- The filling opening of a petrol tank on a mulcher that works on banks and is washed down.
- It stands on the flat top of the tank, 1 mm steel sheet with a 50 mm hole. The joint must be fuel-tight for good.
- A bought vented cap screws onto it: internal thread M60 × 2, skirt 12 mm deep, sealing on the neck's upper rim.
- The skirt is 92 mm across and must stay clear of the tank top and of whatever joins the neck to it.
- A pump nozzle must enter freely.
- Loads are the cap tightened by hand and knocks from the nozzle.
- 300 a year.

The cap decides the outside and the tank's hole the inside. I turn the neck from thick S235 tube, which welds well to the tank's sheet and wastes little metal in the bore.

The bore is 50 mm, flush with the hole, so no ledge catches the nozzle. The neck is 17 mm high and the skirt reaches 12 mm down from the rim, which leaves 5 mm above the sheet for the weld bead.

Only the upper 9 mm carries the M60 × 2 thread. Below it the outside drops to 57 mm, just under the thread's root, so the lathe tool runs out freely and the cap can't bind before it seals. The wall there is still 3.5 mm, enough to stay round beside the weld. A 1.5 mm chamfer at the top starts the cap.

The part in FreeCAD (millimetres):

```python
"""Filler neck."""

import FreeCAD as App
import Part
from FreeCAD import Vector

NECK_D = 60


def turn(*profile):
    """Revolves a profile of (radius, z) about Z."""
    points = [Vector(radius, 0, z) for radius, z in profile]
    face = Part.Face(Part.makePolygon(points + points[:1]))
    return face.revolve(Vector(0, 0, 0), Vector(0, 0, 1), 360)


NECK_L = 17
NECK_THREAD = 9

r, bore, relief = NECK_D / 2, NECK_D / 2 - 5, NECK_L - NECK_THREAD
result = turn((bore, 0), (r - 1.5, 0), (r - 1.5, relief), (r, relief), (r, NECK_L - 1.5), (r - 1.5, NECK_L), (bore, NECK_L))

Part.show(result)
```
